Underpart of a drop-in cuvette holder; origin on the mount's axis, z up, in mm.

Mount: spigot 42.4 across at z 0, 37.8 at z 13, steel top at z 15.6; 6.2 slot at 180°, outward from radius 16; radial 70° grooves, 3.3 wide at z 1.8, at radius 58.7 (180°) and 55 (60°, 300°). The grooves set the place.

Magnets: three, 10 x 4, undersides at z 17.3, radius 11.5 (0°, 120°, 240°), pulling 16.5 N together.

Upper shell: skirt 125 outside, 122.8 inside, ending at z 9.3, with the upper half of a pointer at 180° (8 square, one corner outward, to radius 66.2); screw bosses ending at z 7, radius 34 (60°, 180°, 300°).

At x -50.3, y ±11, the tower's 6.0 posts end at z 7.3, below 9.7 sleeves standing at z 9. They need locating. A 10 drain tube passes between.

Screws (2.9, heads 5.5 x 2.4) enter from below, the posts' two with 7 x 0.5 washers. Loads: 100 N upward, 50 N inward on the tower (z 55). Ethanol wipes; 5,000 yearly.

The grooves must do all the locating, so three V-keels, 2 mm high with a 0.8 mm crest, are the only faces that touch the mount. The socket stays 0.15 mm clear a side and 0.4 mm above the steel. A 6 mm key with a pointed foot enters the slot and allows one angle only.

The magnets sit in cups from above, on a 1.3 mm skin that they are pulled against, so their bond doesn't carry the latch.

One post gets a 6.1 mm round hole, the other a slot 6.1 mm wide and 0.6 mm longer, so that errors in their spacing don't jam them. The sleeves stand on the collars round these holes. Ribs run from the socket to two keels and the collars.

I mould it in ABS with a straight pull and 2.2 mm walls. Socket, key and keels come from one tool half. A lip inside the skirt closes the seam.

CAD program (build123d, mm):

```python
"""Lower base."""

import math
from build123d import *

WALL = 2.2
THIN_WALL, RIB = 1.6, 1.3
SHOW_DRAFT, DRAFT, FINE_DRAFT = 3, 1, 0.5
DISC_R = 62.5
BOTTOM_Z = 2
SEAM_Z = 9
LOWER_DRAFT = 5
EDGE_R = 0.7
LUG_TIP, LUG_SIDE = 66.5, 8
LUG_CORE_W = 2.4
LIP_R = 61
LIP_T = 1.1
LIP_H = 1.8
HUB_R = 28.3
TOWER_X = -50.3
DRAIN_D = 7.5
DRAIN_PLAY = 0.3
POST_Y = 11
POST_D = 6
POST_PLAY, POST_SLOT = 0.1, 0.6
COLLAR_Z = SEAM_Z
SOCKET_R, SOCKET_Z, SOCKET_TAPER, THROAT_Z = 21, 16, 10, 13
KEY_W, KEY_TIP_W, KEY_DEPTH, KEY_SHOULDER_Z, KEY_Z = 6, 0.6, 2.5, 11, 6
KEEL_L, KEEL_CREST, KEEL_FLANK = 4.5, 0.8, 35
KEELS = ((58.7, 180), (55, 60), (55, 300))  # radius and angle; the first is under the tower
MAGNET_D, MAGNET_H, MAGNET_CIRCLE_R = 10, 4, 11.5  # N42: together about 16.5 N on steel 0.4 under the socket's ceiling
MAGNET_SKIN, MAGNET_PLAY = 1.3, 0.15
MAGNET_Z = SOCKET_Z + MAGNET_SKIN
WASHER_T = 0.5
CLEAR_D = 3.4
SCREW_COUNT, SCREW_CIRCLE_R, SCREW_ANGLE = 3, 34, 60
BOSS_Z = 7
WELL_D = 6.6
POST_WELL_D = 7.6
HEAD_Z, LOWER_RIB_Z = BOSS_Z - WALL, 8.7
ON_BASE = (Align.CENTER, Align.CENTER, Align.MIN)


def lean(height, angle):
    """How far a drafted face moves sideways over that height."""
    return height * math.tan(math.radians(angle))


def level(z):
    return Plane.XY.offset(z)


def post_places(x=TOWER_X):
    return Locations((x, -POST_Y), (x, POST_Y))


def screw_places():
    return PolarLocations(SCREW_CIRCLE_R, SCREW_COUNT, start_angle=SCREW_ANGLE)


def turned(*corners):
    """A solid of revolution through (radius, height) or (radius, height, fillet) corners."""
    with BuildPart() as body:
        with BuildSketch(Plane.XZ) as half:
            Polygon(*[corner[:2] for corner in corners], align=None)
            for r, z, *radius in corners:
                if radius:
                    fillet(half.vertices().sort_by_distance((r, z, 0))[0], radius[0])
        revolve(axis=Axis.Z)
    return body.part


def lug_outline():
    """The square-tipped pointer on the rim, beside the tower."""
    with BuildSketch() as lug:
        with Locations((LUG_SIDE / math.sqrt(2) - LUG_TIP, 0)):
            RectangleRounded(LUG_SIDE, LUG_SIDE, EDGE_R, rotation=45)
    return lug.sketch


def lower_outside():
    """The lower disc and its half of the lug, before they are hollowed."""
    with BuildPart() as body:
        add(turned((0, BOTTOM_Z), (DISC_R - lean(SEAM_Z - BOTTOM_Z, LOWER_DRAFT), BOTTOM_Z, EDGE_R),
                   (DISC_R, SEAM_Z), (0, SEAM_Z)))
        with BuildSketch(level(SEAM_Z)):
            add(lug_outline())
        extrude(amount=BOTTOM_Z - SEAM_Z, taper=LOWER_DRAFT)
    return body.part


def socket_r(z):
    """The socket's radius at that height: a taper, then a nearly straight throat."""
    return SOCKET_R - lean(min(z, THROAT_Z) - BOTTOM_Z, SOCKET_TAPER) - lean(max(z - THROAT_Z, 0), DRAFT)


def key():
    """The rib in the socket that allows one angle only. Its pointed foot finds the mount's slot."""
    with BuildPart() as rib:
        shoulder_w = KEY_W - 2 * lean(SOCKET_Z - KEY_SHOULDER_Z, FINE_DRAFT)
        for z, width in ((KEY_Z, KEY_TIP_W), (KEY_SHOULDER_Z, shoulder_w), (SOCKET_Z, KEY_W)):
            with BuildSketch(level(z)), Locations((KEY_DEPTH - socket_r(z), 0)):
                Rectangle(2 * KEY_DEPTH, width, align=(Align.MAX, Align.CENTER))
        loft(ruled=True)
    return rib.part


def keel():
    """A radial rib of V section with a narrow flat crest, on which the holder also stands on the bench."""
    with BuildPart() as rib:
        for z in (0, BOTTOM_Z):
            with BuildSketch(level(z)):
                Rectangle(KEEL_L + 2 * lean(z, SHOW_DRAFT), KEEL_CREST + 2 * lean(z, KEEL_FLANK))
        loft(ruled=True)
    return rib.part


def lower_hollows():
    """What is cored from below: the socket with its key, the screw wells and the lug."""
    with BuildPart() as hollows:
        add(turned((0, BOTTOM_Z), (SOCKET_R, BOTTOM_Z), (socket_r(THROAT_Z), THROAT_Z), (socket_r(SOCKET_Z), SOCKET_Z, EDGE_R),
                   (0, SOCKET_Z)))
        add(key(), mode=Mode.SUBTRACT)
        with BuildSketch(level(BOTTOM_Z)), screw_places():
            Circle(WELL_D / 2)
        extrude(amount=HEAD_Z - BOTTOM_Z, taper=SHOW_DRAFT)
        with BuildSketch(level(BOTTOM_Z)), post_places():
            Circle(POST_WELL_D / 2)
        extrude(amount=HEAD_Z + WASHER_T - BOTTOM_Z, taper=DRAFT)
        with BuildSketch(level(BOTTOM_Z)), Locations((-DISC_R, 0)):
            Circle(LUG_CORE_W / 2)
        extrude(amount=SEAM_Z - THIN_WALL - BOTTOM_Z, taper=DRAFT)
    return hollows.part


floor, roof, lip_z = BOTTOM_Z + WALL, SOCKET_Z + WALL, SEAM_Z + LIP_H
inner_r, cup_r = LIP_R - LIP_T, MAGNET_D / 2 + MAGNET_PLAY
with BuildPart() as shell:
    add(lower_outside())
    # Lip, hollow and the socket's wall, cored out behind the key
    with BuildSketch(level(SEAM_Z)):
        Circle(LIP_R)
    extrude(amount=LIP_H, taper=SHOW_DRAFT)
    add(turned((0, floor), (inner_r - lean(lip_z - floor, LOWER_DRAFT), floor, EDGE_R), (inner_r, lip_z), (0, lip_z)),
        mode=Mode.SUBTRACT)
    add(turned((0, BOTTOM_Z), (HUB_R, BOTTOM_Z), (HUB_R, floor), (socket_r(floor) + WALL, floor, WALL / 2),
               (socket_r(THROAT_Z) + WALL, THROAT_Z), (socket_r(roof) + WALL, roof, WALL), (0, roof)))
    with BuildSketch(level(roof)), Locations((KEY_DEPTH - WALL - socket_r(SOCKET_Z), 0)):
        Rectangle(KEY_W, KEY_W - 2 * THIN_WALL, align=(Align.MAX, Align.CENTER))
    extrude(amount=KEY_SHOULDER_Z - roof, taper=SHOW_DRAFT, mode=Mode.SUBTRACT)
    # Keels, and ribs that carry the magnets' pull out to them
    for radius, angle in KEELS:
        with PolarLocations(radius, 1, start_angle=angle):
            add(keel())
    with BuildSketch(level(floor)):
        for radius, angle in KEELS[1:]:
            with PolarLocations(SOCKET_R, 1, start_angle=angle):
                Rectangle(radius + WALL - SOCKET_R, THIN_WALL, align=(Align.MIN, Align.CENTER))
        with post_places(0):
            Rectangle(DISC_R, THIN_WALL, align=(Align.MAX, Align.CENTER))
        Circle(LIP_R, mode=Mode.INTERSECT)
        Circle(SOCKET_R, mode=Mode.SUBTRACT)
    extrude(amount=LOWER_RIB_Z - floor, taper=DRAFT)
    # Screw wells, their tops clear of the ribs, and the collars on which the sleeves stand
    with BuildSketch(level(floor)), screw_places():
        Circle(WELL_D / 2 + THIN_WALL)
    extrude(amount=BOSS_Z - floor, taper=SHOW_DRAFT)
    with Locations(level(BOSS_Z)), screw_places():
        Cylinder(WELL_D / 2, LOWER_RIB_Z - BOSS_Z, align=ON_BASE, mode=Mode.SUBTRACT)
    with BuildSketch(level(floor)), post_places():
        Circle(POST_WELL_D / 2 + THIN_WALL)
    extrude(amount=COLLAR_Z - floor, taper=SHOW_DRAFT)
    add(lower_hollows(), mode=Mode.SUBTRACT)
    # Magnet cups
    with BuildSketch(level(roof)), PolarLocations(MAGNET_CIRCLE_R, SCREW_COUNT):
        Circle(cup_r + RIB)
    extrude(amount=MAGNET_Z + MAGNET_H - roof, taper=SHOW_DRAFT)
    with Locations(level(MAGNET_Z)), PolarLocations(MAGNET_CIRCLE_R, SCREW_COUNT):
        Cylinder(cup_r, MAGNET_H, align=ON_BASE, mode=Mode.SUBTRACT)
    # A hole and a slot for the tower's posts
    with BuildSketch(level(BOSS_Z)):
        with Locations((TOWER_X, -POST_Y)):
            Circle((POST_D + POST_PLAY) / 2)
        with Locations((TOWER_X, POST_Y)):
            SlotCenterToCenter(POST_SLOT, POST_D + POST_PLAY, rotation=90)
    extrude(amount=COLLAR_Z - BOSS_Z, mode=Mode.SUBTRACT)
    # Holes for the screws and the drain tube
    with BuildSketch(level(BOSS_Z)):
        with screw_places():
            Circle(CLEAR_D / 2)
        with post_places():
            Circle(CLEAR_D / 2)
        with Locations((TOWER_X, 0)):
            Circle(DRAIN_D / 2 + RIB + DRAIN_PLAY)
    extrude(amount=BOTTOM_Z - BOSS_Z, mode=Mode.SUBTRACT)

result = shell.part
```
